Middle tier of a restaurant robot's trolley. Datum: top face, centre line, trolley's back at x 0; front is -x.

- Tray: 470 long x 380 wide over the rim, 40 deep, sides sloping 15 degrees, the rim's underside 36 above its base. Centre at x -275. It must not slide, and fingers must get under its rim.
- Front posts: 25 square at x -518, y ±207, passing through. Rear posts begin at x -25.
- Steel tubes below, at y ±207, carry it. They have M5 rivet nuts, heads 10 x 1, at x -484, -245 and -62. Button-head screws, with 20 mm sealing washers under their heads, hold the shelf down.
- An 18 mm ultrasonic sensor looks forward from the front edge, 28 below the top.
- Room: 600 long, 500 wide.
- Load: 100 N.
- Soup must not run off the rear. 300 a year, in view.

A large, smooth, washable tray seat at 300 a year suits vacuum-formed ABS, 3 mm thick, trimmed on a router. The well hangs between the tubes and passes the load to them; its sag under 100 N is to be tested.

The well is 23 mm deep with 2 mm of play round the tray. That holds the tray and leaves 13 mm under its rim for fingers. The edge is 48 mm deep and leans 3 degrees, so that the shelf leaves its tool.

The shelf is 556.5 long and 470 wide, and that width keeps some 4 mm of flat outside the post holes before the edge curves down. Those holes are 27 mm square, because ABS grows about 0.8 mm over 500 mm in 20 K. The 12 mm screw holes clear the rivet nuts' heads and allow the same movement.

The rear curves up 8 mm to hold spills and ends 0.5 mm short of the rear posts. The sensor's hole is drilled square to the leaning edge.

The part in build123d (millimetres):

```python
"""Middle shelf."""

import math
from functools import cache
from build123d import *

SIDES = (-1, 1)  # the robot's left and right
CART_L, CART_W, CART_R = 582, 460, 45
SHELF_H, SHELF_EDGE, SHELF_WALL, DRAFT = 48, 8, 3, 3  # the edges lean for the forming tool
SWEEP_R, SWEEP_H = 50, 28  # the top shelf curves up to the console
UPSTAND_R, UPSTAND_H = 14, 8  # the lower ones curve up at the rear, so that spills stay out of the base
LOW_SHELF_W = CART_W + 10
LOW_TRAY, LOW_TRAY_X, LOW_WELL = (470, 380), -275, 23  # size over the rim, middle, depth of its seat
TOP_TRAY, TOP_TRAY_X, TOP_WELL = (330, 400), -375, 32
TRAY_H = 40
TRAY_RIM = 12
TRAY_R = 42
TRAY_SLOPE = 15
TRAY_PLAY = 2
POST = 25
POST_X, POST_Y = -518, 207  # front posts
POST_HOLE, CAP_HOLE = 27, 12  # room for the shelf to grow with heat
CAP_X = (-484, -245, -62)  # black screws along each side of the lower shelves
SONAR_D = 18
HIGH_SONAR_DROP = 28
CONSOLE_D = 150


def drill(d, places, reach=60):
    """Holes in the part being built, reaching to both sides of each place."""
    with Locations(*places):
        Cylinder(d / 2, 2 * reach, mode=Mode.SUBTRACT)


def tray_block(size, grown, height):
    """A tray's bowl, standing on z = 0 and grown all round, carried up to height."""
    slope = math.tan(math.radians(TRAY_SLOPE))
    cut = TRAY_RIM + (TRAY_H + grown) * slope - grown / math.cos(math.radians(TRAY_SLOPE))
    with BuildPart() as block:
        with BuildSketch(Plane.XY.offset(-grown)):
            RectangleRounded(size[0] - 2 * cut, size[1] - 2 * cut, TRAY_R - cut)
        extrude(amount=height + grown, taper=-TRAY_SLOPE)
        fillet(block.edges().group_by(Axis.Z)[0], 10 + grown)
    return block.part


def shelf_end(top):
    return -(CONSOLE_D if top else POST) - 0.5


def shelf_body(top, inset=0, root=0):
    """The block under a shelf's skin, which runs on past its open rear end."""
    tray, tray_x, depth = (TOP_TRAY, TOP_TRAY_X, TOP_WELL) if top else (LOW_TRAY, LOW_TRAY_X, LOW_WELL)
    width, radius, height = (CART_W, SWEEP_R, SWEEP_H) if top else (LOW_SHELF_W, UPSTAND_R, UPSTAND_H)
    grown, end, low = root * math.tan(math.radians(DRAFT)) - inset, shelf_end(top), -SHELF_H - root
    with BuildPart() as body:
        with BuildSketch(Plane.XY.offset(low)):
            RectangleRounded(2 * (CART_L + grown), width + 2 * grown, CART_R + grown)
        extrude(amount=2 * SWEEP_R - low, taper=DRAFT)
        turn = math.degrees(math.acos(1 - height / radius))
        with BuildSketch(Plane.XZ):
            with BuildLine():
                sweep = CenterArc((end - radius * math.sin(math.radians(turn)), radius), radius + inset, -90, turn)
                ramp = Line(sweep @ 1, sweep @ 1 + (sweep % 1) * 30)
                Polyline(ramp @ 1, ((ramp @ 1).X, low - 1), (-CART_L - 10, low - 1), (-CART_L - 10, -inset), sweep @ 0)
            make_face()
        extrude(amount=CART_W, both=True, mode=Mode.INTERSECT)
        rear = body.part.bounding_box().max.X
        fillet([e for e in body.edges() if min(v.Z for v in e.vertices()) > -inset - 0.1 and e.center().X < rear - 0.1], SHELF_EDGE - inset)
        seat = [s + 2 * TRAY_PLAY for s in tray]
        add(tray_block(seat, inset, depth + 1).translate((tray_x, 0, -depth)), mode=Mode.SUBTRACT)
        deck = body.faces().filter_by(Plane.XY).sort_by(Axis.Z)[-1]
        fillet(deck.inner_wires()[0].edges(), SHELF_WALL + 3 - inset)
    return body.part


def post_holes():
    with BuildSketch() as holes:
        with Locations(*[(POST_X, side * POST_Y) for side in SIDES]):
            RectangleRounded(POST_HOLE, POST_HOLE, 3.5)
    return holes.sketch


def cap_screws():
    return [(x, side * POST_Y) for side in SIDES for x in CAP_X]


def shelf_skin(top):
    with BuildPart() as shelf:
        add(shelf_body(top))
        add(shelf_body(top, SHELF_WALL, 1), mode=Mode.SUBTRACT)
        split(bisect_by=Plane.YZ.offset(shelf_end(top)), keep=Keep.BOTTOM)
    return shelf.part


@cache
def make_shelf():
    with BuildPart() as shelf:
        add(shelf_skin(False))
        extrude(post_holes(), amount=2 * SHELF_WALL, both=True, mode=Mode.SUBTRACT)
        drill(CAP_HOLE, cap_screws(), 2 * SHELF_WALL)
    return shelf.part


def high_sonar():
    """On the shelf's front edge, square to its lean."""
    return Pos((SHELF_H - HIGH_SONAR_DROP) * math.tan(math.radians(DRAFT)) - CART_L, 0, -HIGH_SONAR_DROP) * Rot(0, DRAFT - 90, 0)


with BuildPart() as shelf:
    add(make_shelf())
    drill(SONAR_D, [high_sonar()], 2 * SHELF_WALL)

result = shelf.part
```
